- Grips a round rod and can be turned to any angle; two of them, stacked on one bolt, form the adjustable joint of a torch holder.
- Rods: 22.18 to 22.23 mm diameter, steel or aluminium. They must slide out by hand when loose.
- Bolt: M8, at right angles to the rod, through both parts of the stack. One hand knob on it has to lock both rods and the swivel between them.
- Between the two parts lies a friction washer, 22 mm diameter and 1.6 mm thick. Under the knob lies a needle bearing, 21 mm diameter.
- Load: 4.5 kg up to 95 mm from the rod's axis, or 4.2 N m; on a wall, up to 75 mm from the bolt's axis, or 3.3 N m.
- Spatter, dust, frequent resetting with gloves.
- 800 a year.

One bolt has to do three jobs, so the clamp is slit across the bolt. Tightening closes the 2 mm slit on the rod and presses the stack together at the same time.

The bolt sits 23 mm from the rod's axis, and the back wall bends as the hinge 13 mm behind it. The squeeze on the rod is thus 36 / 13 = 2.8 times the bolt force. With friction of 0.15, 4.2 N m needs about 4,200 / (0.15 x 2 x 2.8 x 11.1) = 450 N. The swivel needs more: 3,300 / (0.3 x 7.6) = 1,450 N at the washer, with friction of 0.3.

The body is 30 mm thick, which leaves a 3.9 mm wall that can flex, and 38.1 mm long. The lug ends at 34 mm, just where the washer's rim does, and its corners are rounded to 12 mm.

It is milled from 6061 bar. The 22.225 mm bore is reamed before the slit is cut, while the body is stiff.

CAD program (build123d, mm):

```python
"""Swivel clamp."""

from functools import cache
from build123d import *

Y = Vector(0, 1, 0)
Z = Vector(0, 0, 1)
BOTH = (-1, 1)
CUT = Mode.SUBTRACT
ROD_BORE = 22.225
CLAMP_D, CLAMP_L, CLAMP_BOLT_X, CLAMP_REACH, SLIT = 30, 38.1, 23, 34, 2


def at(origin, up=Z, across=None):
    """The place whose z axis is up and whose x axis is across."""
    return Plane(origin=origin, x_dir=across, z_dir=up).location


def block(x, y, z, mode=Mode.ADD):
    """A box; each side is a (from, to) pair or a centred width."""
    spans = [sorted(s) if isinstance(s, tuple) else (-s / 2, s / 2) for s in (x, y, z)]
    with Locations(tuple((a + b) / 2 for a, b in spans)):
        return Box(*(b - a for a, b in spans), mode=mode)


def boss(points, out, d, height, top_d=None):
    with Locations(*(at(p, out) for p in points)):
        if top_d:
            Cone(d / 2, top_d / 2, height, align=(Align.CENTER, Align.CENTER, Align.MIN))
        else:
            Cylinder(d / 2, height, align=(Align.CENTER, Align.CENTER, Align.MIN))


def drill(points, out, d, depth, mouth=None):
    """Holes into a face that looks along out, countersunk to the diameter mouth."""
    with Locations(*(at(p, out) for p in points)):
        Cylinder(d / 2, depth, align=(Align.CENTER, Align.CENTER, Align.MAX), mode=CUT)
        if mouth:
            Cone(d / 2, mouth / 2, (mouth - d) / 2, align=(Align.CENTER, Align.CENTER, Align.MAX), mode=CUT)


@cache
def make_swivel_clamp():
    with BuildPart() as clamp:
        block((0, CLAMP_REACH), CLAMP_L, CLAMP_D)
        fillet(clamp.edges().filter_by(Axis.Z).group_by(Axis.X)[-1], 12)
        boss([(0, -CLAMP_L / 2, 0)], Y, CLAMP_D, CLAMP_L)
        for s in BOTH:
            drill([(0, s * CLAMP_L / 2, 0)], Y * s, ROD_BORE, CLAMP_L, ROD_BORE + 1)
        drill([(CLAMP_BOLT_X, 0, CLAMP_D / 2)], Z, 8.2, CLAMP_D)
        block((0, CLAMP_REACH), CLAMP_L, SLIT, CUT)
    return clamp.part


result = make_swivel_clamp()
```
